We need the bracket that carries the rear half of a bandsaw table's trunnion seat, behind the saw's lower housing. A separate 6 mm cheek closes its left side, outer face 176 mm from the housing's right side.

Measure back from the housing's rear wall, left from its right side and down from its deck:
- seat bolts, two M8: 124 back, 31 and 131 left
- table clamp stud, M12: 81 back, 71 left
- pointer screw, M4: 173 back, 71 left
- a gear of 68 mm outside diameter stands up through the top: axis 120 left and 17 down, from 150 to 160 back
- a 20 mm gear plate is welded in under the top, from 160 to 180 back.

Nothing may rise above the deck or pass the right side, because the table tilts down there. A heavy board on the table's front edge pulls the two M8 bolts up with 3.4 kN together. Workshop dust; 500 a year.

The bracket is a cantilever off the wall, loaded 124 mm out. I make the top and the right cheek from one blank of 6 mm S235, laser-cut and folded once, so that corner needs no weld.

The cheek is 213 mm high at the wall and 84 mm at the rear, since the bending falls off towards the end. Half the load gives 1.7 kN x 124 mm = 211 N·m at the wall, and 6 x 213 mm carries that at under 5 MPa.

The top is level with the deck, so the seat's foot lies on both. It has tapped M8 holes for the seat bolts, a 13.5 mm hole for the clamp stud and an M4 thread for the pointer. A 78 x 22 mm slot lets the gear through with at least 6 mm beside its teeth and 2 mm behind it. The top reaches 183 mm back, just past the gear plate.

The model, in build123d:

```python
"""Trunnion bracket. Its top and right cheek.

x runs to the right, y to the back and z up. The housing's right side is at x = 306, the outside of its rear wall at y = 195 and the top of its deck at z = 815."""

from math import acos, sin, tan
from build123d import *

SIDE = 306
DEPTH = 195
DECK_Z = 815
BRACKET_X, BRACKET_Y, BRACKET_Z, BRACKET_T = 130, 378, (602, 731), 6
BLADE_X = 235
TABLE_LOCK_Y = 276
TABLE_LOCK_D = 12
SEAT_Y = (175, 331)
SEAT_SCREWS = [(x, y) for x in (-60, 40) for y in (SEAT_Y[0] + 10, SEAT_Y[1] - 12)]
GEAR_Y = 345
GEAR_T = 10
TILT_POINTER_SCREW = (BLADE_X, GEAR_Y + GEAR_T + 13)
ADD = Mode.ADD
CUT = Mode.SUBTRACT
RIGHT = (1, 0, 0)
BACK = (0, 1, 0)
UP = (0, 0, 1)
ALONG = {"x": RIGHT, "y": BACK, "z": UP}
CLEAR = {3: 3.4, 4: 4.5, 5: 5.5, 6: 6.6, 8: 9, 10: 11, 12: 13.5}


def oblong(u, v, r=0):
    return [(u[0], v[0], r), (u[1], v[0], r), (u[1], v[1], r), (u[0], v[1], r)]


def across(axis, at):
    return {"x": Plane.YZ.offset(at), "y": Plane.XZ.offset(-at), "z": Plane.XY.offset(at)}[axis]


def outline(points):
    """A face through corners (u, v), rounded corners (u, v, radius) and middles of arcs (u, v, "arc")."""
    path = []
    for before, point, after in zip([points[-1], *points], points, [*points[1:], points[0]]):
        p, r = Vector(point[:2]), point[2] if len(point) > 2 else 0
        if r == "arc" or not r:
            path.append((p, bool(r)))
            continue
        a, b = (Vector(before[:2]) - p).normalized(), (Vector(after[:2]) - p).normalized()
        half = acos(a.dot(b)) / 2
        path += [(p + a * (r / tan(half)), False), (p + (a + b).normalized() * (r / sin(half) - r), True), (p + b * (r / tan(half)), False)]
    edges = []
    for (p, middle), (q, arc), (s, _) in zip(path, path[1:] + path[:1], path[2:] + path[:2]):
        if arc:
            edges.append(Edge.make_three_point_arc(p, q, s))
        elif not middle and (q - p).length > 1e-6:
            edges.append(Edge.make_line(p, q))
    face = Face(Wire(edges))
    return face if face.normal_at().Z > 0 else -face


def folded(path, t, r=None):
    """The section of a bent sheet: one face follows path, the metal lies to its left; r, or a point's third number, is the inner radius."""
    points = [Vector(p[:2]) for p in path]
    ways = [(b - a).normalized() for a, b in zip(points, points[1:])]
    near, far = [], []
    for given, p, a, b in zip(path, points, [ways[0], *ways], [*ways, ways[-1]]):
        q = p + Vector(-a.Y - b.Y, a.X + b.X) * (t / (1 + a.dot(b)))
        inner, turn = given[2] if len(given) > 2 else r or t, a.cross(b).Z
        radii = (0, 0) if abs(turn) < 1e-9 else (inner + t, inner) if turn > 0 else (inner, inner + t)
        near.append((p.X, p.Y, radii[0]))
        far.append((q.X, q.Y, radii[1]))
    return near + far[::-1]


def prism(axis, points, span, mode=ADD):
    """Sketches an outline, or a list of them, and extrudes it over span."""
    with BuildSketch(across(axis, min(span))) as sketch:
        add([outline(p) for p in (points if isinstance(points[0], list) else [points])])
    extrude(sketch.sketch, amount=abs(span[1] - span[0]), dir=ALONG[axis], mode=mode)


def boss(axis, places, d, span, mode=ADD):
    with BuildSketch(across(axis, min(span))) as sketch:
        with Locations(*places):
            Circle(d / 2)
    extrude(sketch.sketch, amount=abs(span[1] - span[0]), dir=ALONG[axis], mode=mode)


def drill(axis, places, d, span):
    boss(axis, places, d, span, CUT)


top = (DECK_Z - BRACKET_T, DECK_Z)
with BuildPart() as bracket:
    prism("y", folded([(SIDE, BRACKET_Z[0]), (SIDE, DECK_Z), (BRACKET_X, DECK_Z)], BRACKET_T, 7.5), (DEPTH, BRACKET_Y))
    prism("x", [(DEPTH + 8, BRACKET_Z[0]), (BRACKET_Y, BRACKET_Z[0]), (BRACKET_Y, BRACKET_Z[1])], (BRACKET_X, SIDE), CUT)
    prism("z", oblong((148, 226), (GEAR_Y - 10, GEAR_Y + GEAR_T + 2), 3), top, CUT)  # the gear stands up through it
    drill("z", [(BLADE_X + x, y) for x, y in SEAT_SCREWS if y > DEPTH], 8, top)
    drill("z", [(BLADE_X, TABLE_LOCK_Y)], CLEAR[TABLE_LOCK_D], top)
    drill("z", [TILT_POINTER_SCREW], 4, top)

result = bracket.part
```
